A pointer on the front of a circuit breaker shows whether the closing spring is charged. It takes its movement from a pin on the mechanism's cam shaft, through a fork on the pointer's shaft.
- Pin: 6 mm, circling the cam shaft at 15 mm radius, always the same way round.
- Pointer shaft: parallel to the cam shaft, 39 mm from it. Its seat is 6.94 mm round with two flats 4.94 apart, and 4 mm long between a shoulder and a clip.
- The fork must stay on the pin through the whole turn.
- The pointer may have 1° of play from the pin.
- Only the pointer's friction loads it, but half a turn of the cam shaft takes just 50 ms.
- Dry, inside the box; 1,500 a year.

Seen from the pointer's shaft, the pin comes as near as 39 − 15 = 24 mm and goes as far as 54 mm. A slot that is open at its end covers this without a second joint, and turns the circling into a swing of 45° in all.

The slot starts 19 mm from the shaft's axis, 2 mm inside the pin's nearest edge. The prongs end at 60 mm, 3 mm beyond its farthest. The slot is 6.25 mm wide, so the play there is at most 0.25/24 rad, or 0.6°.

The hole is 7 mm round with flats 5 apart, 0.06 mm wider than the seat, so that the fork slides on by hand. But the seat's flats reach only 2.4 mm to either side of their middle, so this adds up to 0.06/2.4 rad, or 1.4°. A loose fork thus gives the pointer 2° of play, twice what it may have. So the fork is bonded to its seat at assembly, with retaining compound in the hole and its activator on the seat; that leaves only the slot's 0.6°. The fork then no longer slides off by hand: a repair has to break the bond.

Loads are small, so 4 mm mild steel is plenty, and it fills the seat between shoulder and clip. The prongs are 4.9 mm wide. The outline is laser-cut; the hole with its two flats is broached, because the flats set the pointer's angle. The piece is then zinc-plated.

CAD program (FreeCAD, mm):

```python
"""Flag fork."""

from math import cos, radians, sin, sqrt

import FreeCAD as App
import Part
from FreeCAD import Vector


def polar(r, angle, at=(0, 0)):
    return Vector(at[0] + r * cos(radians(angle)), at[1] + r * sin(radians(angle)), 0)


SLOT_PLAY = 0.25
FORK_T = 4
FLAG_FORK_SEAT = (7, 5)  # diameter, across the flats; 0.06 over the shaft's, which is bonded in


def two_flats(d, across):
    """A round with two flats that face along x."""
    flats = Part.makeBox(across, 2 * d, FORK_T, Vector(-across / 2, -d, 0))
    return Part.makeCylinder(d / 2, FORK_T).common(flats)


seat = FLAG_FORK_SEAT
pin = 6
near = 22
far = 60

hub_r = 9
half = 8  # half the width of the fork
corner = 2
slot_r = (pin + SLOT_PLAY) / 2
neck = sqrt(hub_r**2 - half**2)  # where the hub meets the flanks

# Once round the fork, from the upper end of the hub
hub_top = Vector(neck, half, 0)
hub_bottom = Vector(neck, -half, 0)
low_flank = Vector(far - corner, -half, 0)
low_tip = Vector(far, -half + corner, 0)
slot_low_tip = Vector(far, -slot_r, 0)
slot_low = Vector(near, -slot_r, 0)
slot_high = Vector(near, slot_r, 0)
slot_high_tip = Vector(far, slot_r, 0)
high_tip = Vector(far, half - corner, 0)
high_flank = Vector(far - corner, half, 0)

edges = [
    Part.Arc(hub_top, Vector(-hub_r, 0, 0), hub_bottom).toShape(),
    Part.makeLine(hub_bottom, low_flank),
    Part.Arc(low_flank, polar(corner, -45, (far - corner, -half + corner)), low_tip).toShape(),
    Part.makeLine(low_tip, slot_low_tip),
    Part.makeLine(slot_low_tip, slot_low),
    Part.Arc(slot_low, Vector(near - slot_r, 0, 0), slot_high).toShape(),
    Part.makeLine(slot_high, slot_high_tip),
    Part.makeLine(slot_high_tip, high_tip),
    Part.Arc(high_tip, polar(corner, 45, (far - corner, half - corner)), high_flank).toShape(),
    Part.makeLine(high_flank, hub_top),
]
lever = Part.Face(Part.Wire(edges)).extrude(Vector(0, 0, FORK_T))
lever = lever.cut(two_flats(*seat))

result = lever
Part.show(result)
```
